Each string of a guitar ends its free length on one of these, 9,000 a year. It must let a dealer set that string's height and length.

Datum: the point where the string bends, y rearward.

- String: 0.36 to 1.73 mm thick, up to 155 N. It comes up from a 3.5 mm hole in the steel base plate, centred 8 to 12 mm behind the bend at usual settings, climbing at up to about 65 degrees, and leaves level to the front.
- Base plate: its top lies 8.8 to 9.8 mm below the bend.
- Length adjustment: an M3 screw pulls from behind, its axis 2.7 mm below the bend. A 4.4 mm spring around it pushes on the saddle's rear. The plate's upright flange comes as near as 25 mm behind the bend, and the squeezed spring needs 5 mm of that.
- Neighbours: the same part every 10.5 mm.

At that angle the string presses down with up to 140 N and forward with 90 N. Sweat; black finish; the string must be earthed through it.

Zinc die casting suits 9,000 small blocks with a shaped groove, and black nickel keeps them conductive.

The block is 10.2 mm wide, which leaves 0.3 mm to its neighbour, and 6.5 mm high. It reaches 20 mm behind the bend, which keeps the spring's 5 mm free. A window 3.6 mm wide and 11.5 mm long lets the string rise through the middle.

The string lies in a 90 degree V, 0.8 mm deep, which centres every gauge. The V runs over a crown of 2 mm radius, so the string isn't kinked, and then drops rearward at 60 degrees. The steepest string turns the last 5 degrees at the window's edge.

Two M2.5 holes, 2.9 mm either side and 1 mm ahead of the bend, take set screws that stand on the plate. They sit almost under the load and can also level the block. Outside their threads about 0.8 mm of zinc is left. The M3 thread goes through the 5.5 mm rear wall.

CAD program (CadQuery, mm):

```python
"""Saddle."""

import math

import cadquery as cq

SADDLE_W, SADDLE_H, SADDLE_FRONT, SADDLE_BACK, SADDLE_WINDOW = 10.2, 6.5, 4, -20, (-14.5, -3)
SADDLE_SCREW_Z, SADDLE_FEET = 3, [(2.9, 1), (-2.9, 1)]
SADDLE_GROOVE = 0.8
SADDLE_CROWN = 2


def drill(d, depth):
    """A drill along +y from the saddle's back, with the drill's point beyond depth."""
    return (
        cq.Workplane("XY", origin=(0, SADDLE_BACK, SADDLE_SCREW_Z))
        .polyline([(0, 0), (0, depth + 0.3 * d), (d / 2, depth), (d / 2, 0)])
        .close()
        .revolve(360, (0, 0), (0, 1))
    )


def rounded_block(width, back, front, taper):
    """A tapered block with rounded corners, as high as the saddle."""
    outline = cq.Sketch().rect(width, front - back).vertices().fillet(1)
    return (
        cq.Workplane("XY", origin=(0, (front + back) / 2, 0))
        .placeSketch(outline)
        .extrude(SADDLE_H, taper=taper)
    )


def crown(angle, along=0):
    """The (y, z) point at an angle on the crown, moved along the tangent there."""
    a = math.radians(angle)
    return (
        SADDLE_CROWN * math.cos(a) - along * math.sin(a),
        SADDLE_H - SADDLE_GROOVE - SADDLE_CROWN + SADDLE_CROWN * math.sin(a) + along * math.cos(a),
    )


def saddle_form():
    """The saddle as cast. The string breaks over it at y = 0, z = 5.7. Here y runs forward, and z = 0 is the underside."""
    form = rounded_block(SADDLE_W, SADDLE_BACK, SADDLE_FRONT, 1.2)
    window = rounded_block(3.6, *SADDLE_WINDOW, -2.3)

    # a V that centres any gauge, over a round crown
    path = (
        cq.Workplane("YZ")
        .moveTo(*crown(80, -5))
        .lineTo(*crown(80))
        .threePointArc(crown(115), crown(150))
        .lineTo(*crown(150, 5))
    )
    start = cq.Plane(
        origin=(0, *crown(80, -5)),
        xDir=(1, 0, 0),
        normal=(0, -math.sin(math.radians(80)), math.cos(math.radians(80))),
    )
    groove = (
        cq.Workplane(start)
        .polyline([(0, 0), (1, 1), (1.1, 3), (-1.1, 3), (-1, 1)])
        .close()
        .sweep(path, transition="transformed")
    )
    return form.cut(window).cut(groove)


feet = cq.Workplane("XY").pushPoints(SADDLE_FEET).circle(1.25).extrude(SADDLE_H)  # M2.5

result = saddle_form().cut(feet).cut(drill(3, 7))  # M3
```
